Job: stop steam from a 92 °C bath creeping between the tank's flange and the deck above it, and into the cabinet. The deck comes off for cleaning, so the seal must recover each time.

With the tank's centre as datum, the flange's outer edges are at x ±297 and y ±123. Its inner edges, at x ±281 and y ±110, are rounded off. Spacers hold the deck exactly 4 mm above the flange. They are 8 mm across and stand round the four deck screws at x ±290, y ±89.

Those four M4 screws are all that pulls the 1.5 mm deck down, so the seal may push back with 400 N in all, no more. We make 60 baths a year.

The gap is fixed, so the squeeze comes from thickness alone. A 6 mm sheet in a 4 mm gap is pressed by a third, enough to follow a folded flange that is not quite flat. Closed-cell silicone foam bears the steam and springs back.

It has to be a soft grade. The ring covers about 141 cm², and at 20 kPa it pushes back with 280 N, or 70 N per screw.

I cut it in one piece, so there is no joint to leak. The outline is 592 × 246 mm and the opening 566 × 232 mm. That leaves 7 mm along the sides and 13 mm at the ends, where the spacers pass. Their 8 mm holes keep 3 mm of foam on the wet side. Adhesive underneath keeps the gasket on the tank when the deck is lifted.

The part in OpenSCAD (millimetres):

```openscad
// Deck gasket. The tank's centre lies at x = 0, y = 148, and the gasket's underside on z = 0.

$fn = 96;

SIDES = [-1, 1];
DECK_SCREWS = [for (s = SIDES, y = [59, 237]) [s * 290, y]];
GASKET_T = 6;
GASKET_LAND = 7;
SPACER_D = 8;
TANK_W = 562;
TANK_FRONT = 37;
TANK_REAR = 259;
TANK_LIP = 12;
TANK_EAR = 15;  // flange of the ends, by which it hangs

depth = TANK_REAR - TANK_FRONT;

module rounded_rectangle(w, d, r) {
    offset(r = r)
        square([w - 2 * r, d - 2 * r], center = true);
}

module gasket() {
    linear_extrude(height = GASKET_T)
        difference() {
            translate([0, TANK_FRONT + depth / 2])
                difference() {
                    rounded_rectangle(TANK_W + 2 * TANK_EAR, depth + 2 * TANK_LIP, 2);
                    rounded_rectangle(TANK_W + 4, depth + 2 * (TANK_LIP - GASKET_LAND), 2);
                }
            for (p = DECK_SCREWS)
                translate(p)
                    circle(d = SPACER_D);
        }
}

gasket();
```
